- Rear plate of the bolted joint that holds a lifter's crossbeam to its arm; a small air manifold is mounted on it.
- Datum: centre of the beam's rear face, which is 60 mm high and must not be touched by any screw, as the beam holds vacuum.
- M10 bolts at x ±42, z ±38, each tightened to 12.5 kN by a locknut 16 mm across flats.
- Under each nut's place stands a sleeve, 16 mm outside and 11 inside, flush with the beam's face.
- Manifold: 25 mm thick, held by two M5 x 30 screws at x ±16, z −13.
- The pane's 736 N hangs 99 mm behind the beam's axis and works on the joint.
- Dry workshop. Quantity: 150 a year.

The M5 screws decide the thickness. They reach 30 − 25 = 5 mm into the plate, so 6 mm gives them a full diameter of thread and keeps their ends 1 mm off the beam's wall.

The plate is laser-cut from S235, drilled and tapped for the manifold, then zinc plated. Each nut sits straight over its sleeve, so the plate is squeezed, not bent: 12,500 / 106 mm² = 118 MPa at the sleeve's end.

At 120 x 106 mm, with 12 mm corner radii, it leaves 18 and 15 mm from bolt centre to edge, which supports the whole nut. The bolt holes are 11 mm.

The part in build123d (millimetres):

```python
"""Counterplate, lying flat with its beam side on z = 0; y here is the brief's z."""

from collections import namedtuple
from build123d import *

Thread = namedtuple("Thread", "d pitch core clear")
M5 = Thread(5, 0.8, 4.2, 5.5)
M10 = Thread(10, 1.5, 8.5, 11)
SIDES = (-1, 1)
BEAM_W = 60
SPLITTER_SCREWS = [(-16, -13), (16, -13)]
FOOT_W = 120
FOOT_H = 106
COUNTER_T = 6
BOLT_SLEEVE_D = 16  # welded to the beam, they locate it and take the bolts' 25 N m off its thin walls
FOOT_BOLTS = [(x, s * (BEAM_W + BOLT_SLEEVE_D) / 2) for x in (-42, 42) for s in SIDES]


def holed_plate(w, h, t, radius, *holes):
    """A flat plate with round corners; holes are (diameter, places)."""
    with BuildPart() as plate:
        with BuildSketch():
            RectangleRounded(w, h, radius)
            for d, places in holes:
                with Locations(places):
                    Circle(d / 2, mode=Mode.SUBTRACT)
        extrude(amount=t)
    return plate.part


result = holed_plate(FOOT_W, FOOT_H, COUNTER_T, 12, (M10.clear, FOOT_BOLTS), (M5.d, SPLITTER_SCREWS))
```
